A small drone's regulator board, 31 x 33 mm, has to stand upright in the gap behind the battery, and needs a carrier; 300 a year. Measured from the body's middle, with y toward the tail and z up from the ground, the carrier rests on two M2 threaded seats at x ±19.3, y 27.2, z 60, and is put in from above. The board's two M2 screws stand at x ±12.5, z 48, on 2 mm spacers. The battery ends at y 23.5, a power socket begins at y 37, a radio below reaches z 13.2, the deck under the battery reaches z 26.5 from x ±17 outward, and the lid's screw columns leave x ±23.3 free.

An upright plate that hangs from two ears uses the narrow gap and leaves the space below it to the leads. It is one piece of 1.52 mm aluminium 5052, cut by laser, with both ears bent forward in one stroke and the holes drilled afterwards in a jig. This alloy takes a bend as tight as its own thickness.

The plate's front face is at y 32, so the board has room in front of it and the socket 3.4 mm behind. It is 45 mm wide, which clears the screw columns by 0.8 mm a side, and reaches down to z 28, just past the board's lower edge and 1.5 mm above the deck.

Each ear is 6.4 mm wide and ends at y 24, 0.5 mm from the battery. Between the ears the plate's edge is cut 3 mm below the seats, past the end of the bend, so that the ears fold without tearing. All four holes are 2.4 mm, and the corners are rounded to 1.2 mm.

The model, in build123d:

```python
"""Tray. Its origin is on its front face, level with the seats under the ears: x 0, y 32, z 60 in the brief's measures."""

import math
from build123d import *

M2_HOLE = 2.4
TRAY_Y, TRAY_T, TRAY_HALF, TRAY_FOOT, TRAY_SEAT = 32, 1.52, 22.5, 28, 60
TRAY_EAR_W, TRAY_EAR_END, TRAY_SCREW, TRAY_RELIEF, TRAY_CORNER = 6.4, 24, (19.3, 27.2), 1.5, 1.2
REGULATOR_Z = 48
REGULATOR_PITCH = 25
Y = Vector(0, 1, 0)


def facing(point, way, across=None):
    """A place at the point whose z axis points that way."""
    return Location(Plane(origin=point, x_dir=across, z_dir=way))


TRAY_SCREWS = [(side * TRAY_SCREW[0], TRAY_SCREW[1]) for side in (-1, 1)]
REGULATOR_HOLES = [(x * REGULATOR_PITCH / 2, REGULATOR_Z) for x in (-1, 1)]


def block(xs, ys, zs, mode=Mode.ADD):
    """A box between two values on each axis."""
    with Locations((sum(xs) / 2, sum(ys) / 2, sum(zs) / 2)):
        Box(abs(xs[1] - xs[0]), abs(ys[1] - ys[0]), abs(zs[1] - zs[0]), mode=mode)


bend, foot, end = TRAY_T, TRAY_FOOT - TRAY_SEAT, TRAY_EAR_END - TRAY_Y
with BuildPart() as tray:
    with BuildSketch(Plane.YZ) as section:
        Polygon((0, foot), (TRAY_T, foot), (TRAY_T, TRAY_T), (end, TRAY_T), (end, 0), (0, 0), align=None)
        fillet(section.vertices().sort_by_distance((0, 0, 0))[0], bend)
        fillet(section.vertices().sort_by_distance((TRAY_T, TRAY_T, 0))[0], bend + TRAY_T)
    extrude(amount=TRAY_HALF, both=True)
    block((TRAY_EAR_W - TRAY_HALF, TRAY_HALF - TRAY_EAR_W), (end, TRAY_T), (-bend - TRAY_RELIEF, TRAY_T), Mode.SUBTRACT)
    fillet([e for e in tray.edges().filter_by(GeomType.LINE) if math.isclose(e.length, TRAY_T)], TRAY_CORNER)
    with Locations(*[(x, y - TRAY_Y, TRAY_T) for x, y in TRAY_SCREWS]):
        Hole(M2_HOLE / 2, TRAY_T)
    with Locations(*[facing((x, 0, z - TRAY_SEAT), -Y) for x, z in REGULATOR_HOLES]):
        Hole(M2_HOLE / 2, TRAY_T)

result = tray.part
```
